Four of these hold down each porcelain bushing on a transformer's cover, 6000 a year in all. Heights count from the steel seat, radii from the bushing's axis. The porcelain's flange has a radius of 49 mm and its top lies at 17 mm; the body above has a radius of 33 mm, with a 4 mm fillet at its root. An M10 stud stands 40 mm tall at radius 61.5 mm, with a weld collar 12.5 mm across and 4 mm high, and the seat ends at 75 mm. A ring, washer and nut need 13.4 mm at the top of the stud. Each piece must press on the flange with about 1.1 kN, outdoors, without touching the flange's rim.

The piece is a small lever: the nose presses on the porcelain, the heel on the seat, and the stud pulls between them. With the nose bearing about 19 mm from the stud and the heel 9.5 mm, the stud must pull 1.1 × 28.5 / 9.5 = 3.3 kN.

The nose reaches in to radius 38 mm, just clear of the body's fillet, and is 8 mm thick. At its root the stress is about 1100 × 8.5 / (22 × 8² / 6) = 40 MPa, low for 6061-T6. The throat stays 2 mm off the porcelain's rim. Behind it the underside is raised 6 mm, over the weld collar, and leaves a heel 4 mm wide.

The height of 25 mm leaves room for ring and nut. All of this is one constant section, so an extruded bar is sawn into 22 mm lengths and drilled 11 mm. Aluminium needs no paint here.

The model, in CadQuery:

```python
"""Claw. Its nose bears on the porcelain's flange and its heel on the seat; the origin is on its stud."""

import cadquery as cq

CLEAR = {4: 4.5, 5: 5.5, 8: 9, 10: 11, 12: 13.5, 16: 17.5}
HV_STUD_CIRCLE = 123
HV_FLANGE_D, HV_FLANGE_Z = 98, 17
CLAW_W, CLAW_H, CLAW_NOSE_R, CLAW_HEEL_R = 22, 25, 38, 73
CLAW_NOSE, CLAW_THROAT, CLAW_HEEL = (r - HV_STUD_CIRCLE / 2 for r in (CLAW_NOSE_R, HV_FLANGE_D / 2 + 2, CLAW_HEEL_R))
CLAW_SECTION = [(CLAW_HEEL, 0, 0.5), (CLAW_HEEL, CLAW_H, 2), (CLAW_NOSE, CLAW_H, 3), (CLAW_NOSE, HV_FLANGE_Z, 0.5), (CLAW_THROAT, HV_FLANGE_Z, 1.5),
                (CLAW_THROAT, 6, 0.5), (CLAW_HEEL - 4, 6, 1.5), (CLAW_HEEL - 4, 0, 0.5)]

claw = cq.Workplane("XZ").polyline([corner[:2] for corner in CLAW_SECTION]).close().extrude(CLAW_W / 2, both=True)
for u, v, radius in CLAW_SECTION:
    claw = claw.edges("|Y").edges(cq.selectors.NearestToPointSelector((u, 0, v))).fillet(radius)

claw = claw.faces(">Z").workplane(origin=(0, 0, 0)).hole(CLEAR[10])

result = claw
```
